The hammer of a combat robot turns on a fixed pin between two steel supports. The right support needs an outer guard that covers the pin's end and takes the knocks. One a year.

Positions are from the pin's axis:
- The guard lies flat on the support and stands on a steel edging 33 mm below the axis.
- Four M8 bolts that hold the pin's boss pass through it, 26 mm above, below, before and behind the axis.
- The support has M5 threads at ±31 mm lengthwise and ±27 mm in height.
- The pin is 20 mm thick and ends 1 mm inside the support's outer face. The guard must keep it in.
- A 10 mm lock pin, pushed through from the left 45.5 mm ahead of the axis, must stop against the guard.
- The hammer's parts reach 44 mm from the axis here. Upside down, the robot lands on the guards: up to 5.4 kN on one.

Both pins end at this plate, so it stays closed on the axis and at the lock pin's place. That traps the pivot pin and gives the lock pin its stop.

It has to be the highest point around the pivot, so that a landing doesn't reach the hammer's root. The plate rises 63 mm above the axis, 19 mm more than the parts it protects, and is about 135 mm wide. Its foot stands on the edging, which takes the landing: 5.4 kN over the 79 × 5 mm left between the lower holes is about 14 MPa, so the bolts needn't carry it in shear. The points on top may blunt.

I choose 5 mm 6061-T6, laser-cut, because the jagged outline costs nothing extra that way. Its points are rounded to 0.8 mm. Four 9 mm holes pass the boss's bolts, and four of 5.5 mm take the M5 screws.

The model, in CadQuery:

```python
"""Guard right."""

import cadquery as cq

DECK_TOP = 207
DECK_T = 3
FRAME_TOP = DECK_TOP - DECK_T
CLEAR = {3: 3.4, 4: 4.5, 5: 5.5, 6: 6.6, 8: 9, 10: 10.5, 12: 13, 16: 17}  # clearance holes
EDGING_H = 17
SPINE_TOP = FRAME_TOP + EDGING_H
PIVOT_Z = 254
BOSS_BOLT_R = 26
GUARD_T = 5
GUARD_SCREWS = 31, 27
FOOT = SPINE_TOP - PIVOT_Z
GUARD_OUTLINE = [(-46, FOOT), (46, FOOT), (68, 3), (53, 12), (62, 19), (53, 25), (63, 33), (47, 37), (50, 52), (36, 47), (31, 61), (20, 52), (11, 63), (2, 53),
                 (-9, 62), (-15, 52), (-27, 59), (-32, 48), (-53, 50), (-48, 36), (-59, 30), (-52, 16), (-68, 3)]


def rounded(corners, r):
    return cq.Sketch().polygon([*corners, corners[0]]).vertices().fillet(r).reset()


plate = (
    cq.Workplane("XY")
    .placeSketch(rounded(GUARD_OUTLINE, 0.8))
    .extrude(GUARD_T)
    .faces(">Z")
    .workplane(origin=(0, 0, 0))
    .polarArray(BOSS_BOLT_R, 0, 360, 4)
    .hole(CLEAR[8])
    .rarray(2 * GUARD_SCREWS[0], 2 * GUARD_SCREWS[1], 2, 2)
    .hole(CLEAR[5])
)

result = plate
```
